This is the vacuum housing of a small gauge head; we need 5,000 a year. Heights count from the seal face.

- **Port:** KF16 flange, 30 mm, rim 3 mm, back 15°, recess 17.2 x 2.5 mm.
- **Filter:** a porous disc, 16 x 1.5 mm, sits just behind the recess and must stay put.
- **Header plate:** pilot 16.98 mm, from 35.5 to 37.9 mm, with a 0.5 mm chamfer at its foot. Its 18 mm brim rests at 37.9 mm and must seal there for good.
- **Sensing insert:** hangs from the plate within 11 mm diameter, down to 5.5 mm.
- **Electronics unit:** grips two collars, 20.6 mm across and 1.2 mm thick, tops at 31 and 36 mm, with 18 mm diameter between and above them. A notch 3 mm wide and 1.2 mm deep crosses both.

It holds nitrogen or air, vacuum to 2 bar absolute, and is baked at 150 °C. Keep it under 37 g and cheap.

Everything but the notch is round, so I turn it in one piece from 304 bar. That leaves no seam except the header's, and nitrogen and air need no dearer steel.

A 15 mm bore clears the insert by 2 mm a side and leaves a 0.45 mm shoulder for the filter. The filter's seat is 15.9 mm, a 0.1 mm press fit, and ends at 4.3 mm, so the disc starts 0.3 mm behind the recess.

Between flange and collars I turn the tube down to 17.3 mm. Left at 20.6 mm it would weigh 20 g more and break the limit.

The 17 mm header seat leaves a 0.5 mm wall to weld. Hoop stress there is 0.1 MPa x 17 / (2 x 0.5) = 1.7 MPa. Below the seat a 45° cone stays clear of the pilot, so no gas is trapped. The notch stops 0.1 mm short of the neck.

The part in build123d (millimetres):

```python
"""Body."""

from math import radians, tan
from build123d import *

FLANGE_D, RIM_T, BACK_ANGLE = 30, 3, 15
RECESS_D, RECESS_H = 17.2, 2.5  # takes the centring ring
RIM_EDGE = 0.4  # leads the rim into a dust cap that snaps over the flange
FILTER_D, FILTER_T, FILTER_Z, FILTER_PRESS = 16, 1.5, 2.8, 0.1  # its porous rim gives in the seat
FILTER_SEAT_D, FILTER_TOP = FILTER_D - FILTER_PRESS, FILTER_Z + FILTER_T
BODY_L, TUBE_D, NECK_D = 37.9, 17.3, 18
COLLAR_D, COLLAR_T, COLLAR_TOPS = 20.6, 1.2, (31, 36)
NOTCH_W, NOTCH_DEPTH = 3, 1.2
EDGE, BLEND_R = 0.2, 0.4
BORE_D, SEAT_D = 15, 17
CONE_TOP = RIM_T + (FLANGE_D - TUBE_D) / 2 * tan(radians(BACK_ANGLE))
BRIM_T = 0.6  # lies on the body's square end, so the weld seam shuts whatever the pilot's play
HEADER_T = 3
ROOT_R = 0.1
PILOT_L = HEADER_T - BRIM_T
SEAT_Z, SEAT_CONE = BODY_L - PILOT_L, (SEAT_D - BORE_D) / 2
UPRIGHT = (Align.CENTER, Align.CENTER, Align.MIN)


def rings(part, d, *heights):
    """The circular edges of diameter d; only those at the given heights, if any are given."""
    return [e for e in part.edges().filter_by(GeomType.CIRCLE)
            if abs(2 * e.radius - d) < 1e-3 and (not heights or any(abs(e.arc_center.Z - z) < 1e-3 for z in heights))]


neck_z = COLLAR_TOPS[0]
with BuildPart() as body:
    with BuildSketch(Plane.XZ):  # flange, tube and neck
        Polygon((0, 0), (FLANGE_D / 2, 0), (FLANGE_D / 2, RIM_T), (TUBE_D / 2, CONE_TOP), (TUBE_D / 2, neck_z),
                (NECK_D / 2, neck_z), (NECK_D / 2, BODY_L), (0, BODY_L), align=None)
    revolve(axis=Axis.Z)
    with Locations(*[(0, 0, top - COLLAR_T) for top in COLLAR_TOPS]):  # the unit's retainer goes between them
        Cylinder(COLLAR_D / 2, COLLAR_T, align=UPRIGHT)
    Hole(BORE_D / 2)
    Cylinder(RECESS_D / 2, RECESS_H, align=UPRIGHT, mode=Mode.SUBTRACT)
    Cylinder(FILTER_SEAT_D / 2, FILTER_TOP, align=UPRIGHT, mode=Mode.SUBTRACT)  # the filter's seat
    with BuildSketch(Plane.XZ):  # the pilot's seat ends in a cone clear of the header, and traps no gas
        Polygon((BORE_D / 2, SEAT_Z - SEAT_CONE), (SEAT_D / 2, SEAT_Z), (SEAT_D / 2, BODY_L), (BORE_D / 2, BODY_L), align=None)
    revolve(axis=Axis.Z, mode=Mode.SUBTRACT)
    chamfer(rings(body, COLLAR_D) + rings(body, RECESS_D, 0) + rings(body, FILTER_SEAT_D, RECESS_H), EDGE)
    chamfer(rings(body, FLANGE_D, 0), RIM_EDGE)
    chamfer(rings(body, SEAT_D, BODY_L), ROOT_R)
    fillet(rings(body, TUBE_D) + rings(body, NECK_D, COLLAR_TOPS[1]), BLEND_R)
    fillet(rings(body, RECESS_D, RECESS_H) + rings(body, FILTER_SEAT_D, FILTER_TOP), EDGE)
    with Locations((COLLAR_D / 2, 0, neck_z - COLLAR_T)):  # key notch through both collars
        Box(2 * NOTCH_DEPTH, NOTCH_W, BODY_L - neck_z, align=UPRIGHT, mode=Mode.SUBTRACT)

result = body.part
```
